Inside a gantry's hollow beam, a belt's end pulley turns on a fixed axle, and this part carries that axle on the beam's floor. The floor is 4.8 mm steel sheet, and its underside must stay smooth and closed. The axle has a flat foot 28 mm across, which must stand 7.9 mm above the floor to keep the belt level; one M6 screw down its centre reaches 7.5 mm below the foot. The beam's wall is 26 mm to one side of the axis, and the floor ends 26 mm beyond it. At worst the belt pulls 1,100 N sideways, 18 mm above the foot. The distance between the two axles of a beam matters to the belt. Four per machine, 200 a year.

The floor may not be pierced, so the thread has to sit in a pad on top of it. Plate of 7.94 mm gives the height without machining, and the screw engages over 7.5 mm, or 1.25 diameters, which suits S235.

The pad is laser-cut to 36 x 32 mm. That leaves 4 and 2 mm round the axle's foot, and room for a weld before the beam's wall and the floor's end. Its corners have a 4 mm radius.

The belt's pull tips the axle with 1,100 N x 18 mm = 20 N m. Over the foot's 14 mm radius that asks 1.4 kN of the screw, well within an M6. Friction under the foot has to carry the pull itself, which takes 1,100 / 0.15 = 7.3 kN of preload, so this screw must be tightened to its full torque. The hole is tapped right through before the pad is welded in, and a jig holds a beam's two pads by their threads, so weld heat shifts the axles' spacing little.

The part in FreeCAD (millimetres):

```python
"""Axle pad."""

import FreeCAD as App
import Part
from FreeCAD import Vector

p5 = 7.94
axle_pad = (36, 32)
thread = 6  # M6, through

pad = Part.makeBox(*axle_pad, p5, Vector(-axle_pad[0] / 2, -axle_pad[1] / 2, 0))
pad = pad.makeFillet(4, [e for e in pad.Edges if e.BoundBox.ZLength > p5 / 2])
pad = pad.cut(Part.makeCylinder(thread / 2, p5))

result = pad
Part.show(result)
```
